This is the upper half of a toy robot's head, which also houses the cells, and no child may reach them without a tool. Taking the ears' axis in the middle plane as datum, it meets the lower half at datum height, where a 2.6 mm round peg, 4 mm high, stands 14 mm left and 25 mm back and a 2.6 x 8 mm screw comes up 14 mm right and 23 mm back. A cell holder of 52.6 x 24.5 x 13 mm lies along the axis, 1.5 mm left of centre, and slides out to the left; there a cover bears at 26.2 mm and takes a screw 22.5 mm back and 3.5 mm up, while on the right an ear is pushed onto a 28 mm round. An eye plate 1.6 mm thick stands 16.7 to 18.3 mm ahead, and 100,000 heads are built a year.

Cell access decides the inside. A 1 mm wall closes the right end of the holder's bay, so pulling off the right ear exposes nothing. The left end stays open for the holder and is shut by the screwed cover.

The shell is an ABS moulding with 1.5 mm walls, and its sides lean 2 degrees so that it draws upward. A half round of 28 mm stands out on the right to carry the ear. On the left the same round is cut away up to 6.7 mm above the joint, so that the holder can pass, and the arc above carries the cover. The bay leaves 0.2 to 0.3 mm round the holder, and ribs guide it with 0.1 mm above it.

Two posts reach down to the joint. One has a hexagonal hole of 2.51 mm for the round peg, so six lines crush instead of the whole post stretching. The other has a 2.1 mm pilot for the screw.

The cover's screw runs sideways, across the mould's opening, so its 2 mm hole needs a side core. A lug and a block behind it give the hole 7.3 mm of depth. Two ribs at the front leave a 1.8 mm slot for the eye plate.

The model, in build123d:

```python
"""Head shell."""

import math
from build123d import *

DRAFT = 0.6
WALL = 1.5
PLAY = 0.2  # running clearance
PRESS = 0.09
LEAD_IN = 0.3


def polar(r, angle, at=(0, 0)):
    return at[0] + r * math.cos(math.radians(angle)), at[1] + r * math.sin(math.radians(angle))


PILOT = 2.0
SCREW_TUBE = 8
STUB_D = 2.6
HEAD_FRONT = -20
HEAD_BACK = 30
HEAD_FLOOR = -16
EYE_Z = -3
EYE_BORE = 16.5
EAR_D, EAR_X, BARREL_D, BARREL_END, EAR_SCREW = 31, (26.2, 34), 28, 30, (22.5, 3.5)
HOLDER = (52.6, 24.5, 13)
HOLDER_STOP = -25
HEAD_SCREW, HEAD_PEG = (-14, 23), (14, 25)


def disc(d, at=(0, 0)):
    with BuildSketch() as sketch:
        with Locations(at[:2]):
            Circle(d / 2)
    return sketch.sketch


def outline(corners):
    """A polygon; a third number rounds that corner."""
    if sum(a[0] * b[1] - b[0] * a[1] for a, b in zip(corners, [*corners[1:], corners[0]])) < 0:
        corners = corners[::-1]
    with BuildSketch() as sketch:
        Polygon(*[c[:2] for c in corners], align=None)
        for c in corners:
            if len(c) > 2:
                fillet(sketch.vertices().sort_by_distance((c[0], c[1], 0))[0], c[2])
    return sketch.sketch


def box(x0, x1, y0, y1, r=0):
    return outline([(x, y, r)[: 3 if r else 2] for x, y in ((x0, y0), (x1, y0), (x1, y1), (x0, y1))])


def square(w, h, at=(0, 0), r=0):
    return box(at[0] - w / 2, at[0] + w / 2, at[1] - h / 2, at[1] + h / 2, r)


def hexagon(af, at=(0, 0)):
    return outline([polar(af / math.sqrt(3), 60 * k, at) for k in range(6)])


def prism(sketch, a, b, on=Plane.XY, draft=None, edge=0, bevel=0):
    """Solids from level a to level b that narrow toward b if they are over 3 deep; edge rounds and bevel chamfers that end."""
    draft = DRAFT * (abs(b - a) > 3.001) if draft is None else draft
    way, solids = on.z_dir * math.copysign(1, b - a), []
    for face in [f for s in (sketch if isinstance(sketch, list) else [sketch]) for f in s.faces()]:
        solid = Solid.extrude(on.offset(a).location * face, way * abs(b - a))
        if draft:
            solid = solid.draft([f for f in solid.faces() if abs(f.normal_at().dot(way)) < 0.01], Plane(on.offset(a).origin, z_dir=way), draft)
        if edge or bevel:
            rim = max(solid.faces(), key=lambda f: f.center().dot(way)).outer_wire().edges()
            solid = solid.fillet(edge, rim) if edge else solid.chamfer(bevel, None, rim)
        solids.append(solid)
    return solids


def pad(sketch, a, b, **how):
    add(prism(sketch, a, b, **how))


def pocket(sketch, a, b, **how):
    add(prism(sketch, a, b, **how), mode=Mode.SUBTRACT)


def seat(sketch, a, b, **how):
    """A bore without draft."""
    pocket(sketch, a, b, draft=0, **how)


def turning(corners, at=(0, 0), mode=Mode.ADD):
    """A section (radius, level) revolved about Z."""
    add(Pos(*at) * Solid.revolve(Plane.XZ.location * outline(corners).face(), 360, Axis.Z), mode=mode)


def mouth(d, level, way, at=(0, 0)):
    """The lead-in of a bore that runs that way from that level."""
    turning([(0, level), (d / 2 + LEAD_IN, level), (d / 2 - LEAD_IN, level + 2 * way * LEAD_IN), (0, level + 2 * way * LEAD_IN)], at, Mode.SUBTRACT)


def head_form(up, wall=0):
    """The upper or lower half of the head's outside, or of the room in it."""
    front, back = HEAD_FRONT - 6, HEAD_BACK - wall
    with BuildSketch() as plan:
        with BuildLine():
            flank = ThreePointArc((25.2 - wall, front), (25.7 - wall, -6), (22.6 - wall, back))
            Polyline(flank @ 1, (0, back))
            Polyline(flank @ 0, (0, front))
            mirror(about=Plane.YZ)
        make_face()
        fillet(plan.vertices().filter_by(lambda v: abs(v.X) > 1), 4.6 - wall)
    if not up:
        return prism(plan.sketch, 0, HEAD_FLOOR + wall, draft=5, edge=2.4 - wall)[0]
    with BuildSketch() as side:
        with BuildLine():
            roof = ThreePointArc((front - 1, 16.2 - wall), (2, 19.6 - wall), (HEAD_BACK + 1, 19 - wall))
            Polyline(roof @ 1, (HEAD_BACK + 1, -1), (front - 1, -1), roof @ 0)
        make_face()
    form = (prism(plan.sketch, 0, 21, draft=2)[0] & prism(side.sketch, -30, 30, on=Plane.YZ, draft=0)[0]).solid()
    return form.fillet(2.6 - wall, form.faces().sort_by(Axis.Z)[-1].edges())


def head_half(up):
    way = 1 if up else -1
    skin, half = head_form(up), box(-40, 40, 0, way * 30)
    core = head_form(up, 0.7)
    within = lambda solids: add([s & core for s in solids])
    add(skin)
    add(prism(disc(BARREL_D) & half, -BARREL_END, BARREL_END, on=Plane.YZ, draft=0)[0] & prism(square(2 * BARREL_END - 0.1, 40), 0, way * 15)[0])
    wide, high, sleeve = HOLDER[1] / 2 + PLAY + 0.1, way * (HOLDER[2] / 2 + PLAY), EAR_X[0] - 0.1
    pad(box(-sleeve, sleeve, -wide - 1.1, wide + 1.1), 0, high + way)
    add(head_form(up, WALL), mode=Mode.SUBTRACT)
    seat(disc(BARREL_D - 2.4), -BARREL_END, BARREL_END, on=Plane.YZ)
    # the cell holder slides out only under the screwed left cover: a wall shuts the right side
    pocket(box(HOLDER_STOP, BARREL_END + 1, -wide, wide) + box(sleeve - 0.2, BARREL_END + 1, -EAR_D, EAR_D), 0, high)
    add(prism(box(-sleeve + 0.1, HOLDER_STOP, -EAR_D, EAR_D), 0, way * 15, draft=-DRAFT)[0] & prism(disc(BARREL_D - 2), -BARREL_END, 0, on=Plane.YZ, draft=0)[0])
    pocket(box(-30, 30, HEAD_FRONT - 10, HEAD_FRONT + 0.24), way * 22, 0)
    # slot of the eye plate, ribs that guide the cell holder
    within(prism([box(-19, 19, y, y + 1.3) for y in (HEAD_FRONT + 0.3, HEAD_FRONT + 3.4)], way * 20.5, EYE_Z + way * (EYE_BORE / 2 + 1)))
    within(prism([box(x - 0.65, x + 0.65, -wide - 1.4, wide + 1.4) for x in (-12, 12)], way * 20.5, way * 3))
    pocket(square(30, 2 * wide), 0, high - way * 0.1)
    posts = ((HEAD_PEG, 5.4), (HEAD_SCREW, 6 if up else SCREW_TUBE))
    within(prism([disc(d, at) + box(at[0] - 0.9, at[0] + 0.9, at[1], HEAD_BACK) for at, d in posts], way * 20.5, 0))


with BuildPart() as part:
    head_half(True)
    pocket([hexagon(STUB_D - PRESS, HEAD_PEG), disc(PILOT + 0.1, HEAD_SCREW)], 0, 17)
    mouth(PILOT, 0, 1, HEAD_SCREW)
    lug = disc(6.2, EAR_SCREW) + outline([(EAR_SCREW[0] - 3.2, 0), (EAR_SCREW[0] + 3.2, 0), (EAR_SCREW[0] + 3.1, EAR_SCREW[1]), (EAR_SCREW[0] - 3.1, EAR_SCREW[1])])
    pad(lug, 22.5, EAR_X[0], on=Plane.YZ, draft=0)
    add(prism(box(18, 25, EAR_SCREW[0] - 2.6, EAR_SCREW[0] + 2.6), 20, 0)[0] & head_form(True, 0.7))
    seat(disc(PILOT, EAR_SCREW), EAR_X[0], 18.9, on=Plane.YZ)

result = part.part
```
